Everything in a robot's head hangs on one carrier, which nods 15 degrees each way on a bracket whose flat top, 54 mm wide and 40 mm long, lies 32 mm above the tilt axis and has four M4 nuts at 26 × 24 mm. From the middle of that axis, the face display's back is 92 mm ahead, centred 9 mm down, with M3 threads at 140 × 56 mm; the face shell's blocks hang below, held by 2.9 mm tapping screws 92 mm to each side, 24 mm ahead and behind, the helmet's feet land on top, with M3 screws 68 mm to each side, 12 and 28 mm behind, and four magnets of a removable crown land 42 mm to each side, 18 mm ahead and 58 mm behind. The shell leaves 130 mm to each side, 125 ahead and 160 behind, leads must pass to the display, a hand on the helmet's edge puts up to 160 N on one side's feet, and 120 are needed yearly.

The crown's magnets must hold anywhere they land, so the carrier is steel: 1.9 mm S235, laser-cut, bent once and zinc-plated. A single sheet puts the level seats and the upright display in register without a joint.

The level part is 200 mm wide and reaches 110 mm behind the axis. At the front, a 156 mm flange turns down to carry the display. Three windows, two in the plate and one behind the display, save mass and let leads through.

The display, bracket and face screws pass through plain holes. The helmet's screws come from above, and no nut can be held below, so their 4.2 mm holes take clinch nuts.

Bending is worst beside the bracket's top, in the 72 mm strip between the windows. There 160 N × 41 mm = 6.6 N·m on 43 mm³ gives about 150 MPa, under the yield of 235.

CAD program (CadQuery, mm):

```python
"""Head plate."""

import math
import cadquery as cq

HELMET_Y = 20
T19 = 1.9
CLEAR = {2.5: 2.9, 3: 3.4, 4: 4.5, 5: 5.5, 6: 6.6, 8: 9}  # ISO 273 clearance holes
CLINCH_NUT = {3: (4.2, 6.3, 1.5), 4: (5.4, 7.9, 2), 6: (8.7, 11, 4)}  # hole, body diameter, body height
HEAD_BRACKET_TOP = 32
HEAD_BRACKET_HOLES = (26, 24)
HEAD_PLATE, DISPLAY_FLANGE = (200, 110), (156, 84)
DISPLAY_Y = -92
DISPLAY_Z = -9
DISPLAY_HOLES = (140, 56)
FACE_BLOCK_SPREAD = (184, 48)
HELMET_BLOCK_SPREAD = (136, 16)


def window(size, x=0, y=0):
    """A rectangle of (width, height, corner radius)."""
    return cq.Sketch().push([(x, y)]).rect(size[0], size[1]).reset().vertices().fillet(size[2])


HEAD_PLATE_TOP = HEAD_BRACKET_TOP + T19

# The plate carries the face shell and the helmet; it lies upside down, with its upper face, 33.9 above the tilt axis, on z = 0.
half, rear, flange = HEAD_PLATE[0] / 2, HEAD_PLATE[1], DISPLAY_FLANGE[0] / 2
bend_y = DISPLAY_Y + 2 * T19  # where the flat ends and the bend begins
right = [(flange, bend_y), (flange, -66), (half, -36), (half, 40), (45, rear)]

plate = (
    cq.Workplane("XY")
    .polyline(right + [(-x, y) for x, y in right[::-1]])
    .close()
    .extrude(T19)
    .edges("|Z")
    .edges(cq.selectors.BoxSelector((-half - 1, -67, -1), (half + 1, 41, T19 + 1)))
    .fillet(10)
    .edges("|Z")
    .edges(">Y")
    .fillet(25)
    .copyWorkplane(cq.Workplane("XY", origin=(0, 0, T19)))
    .placeSketch(window((70, 36, 12), 0, -50), window((60, 44, 12), 0, 62))
    .cutBlind(-T19)
    .rarray(*HEAD_BRACKET_HOLES, 2, 2)
    .hole(CLEAR[4])
    .rarray(*FACE_BLOCK_SPREAD, 2, 2)
    .hole(CLEAR[3])
    .center(0, HELMET_Y)
    .rarray(*HELMET_BLOCK_SPREAD, 2, 2)
    .hole(CLINCH_NUT[3][0])
)

# The face display sits on the flange; the inside radius of the bend is the thickness.
bend_z = 2 * T19
diagonal = math.sqrt(0.5)
display_flange = (
    cq.Workplane("YZ")
    .moveTo(bend_y, 0)
    .threePointArc((bend_y - 2 * T19 * diagonal, bend_z - 2 * T19 * diagonal), (DISPLAY_Y, bend_z))
    .lineTo(DISPLAY_Y, DISPLAY_FLANGE[1])
    .lineTo(DISPLAY_Y + T19, DISPLAY_FLANGE[1])
    .lineTo(DISPLAY_Y + T19, bend_z)
    .threePointArc((bend_y - T19 * diagonal, bend_z - T19 * diagonal), (bend_y, T19))
    .close()
    .extrude(flange, both=True)
    .edges("|Y")
    .edges(">Z")
    .fillet(6)
    .copyWorkplane(cq.Workplane("XZ", origin=(0, DISPLAY_Y, HEAD_PLATE_TOP - DISPLAY_Z)))
    .placeSketch(window((100, 40, 12)))
    .cutBlind(-T19)
    .rarray(*DISPLAY_HOLES, 2, 2)
    .hole(CLEAR[3])
)

result = plate.union(display_flange)
```
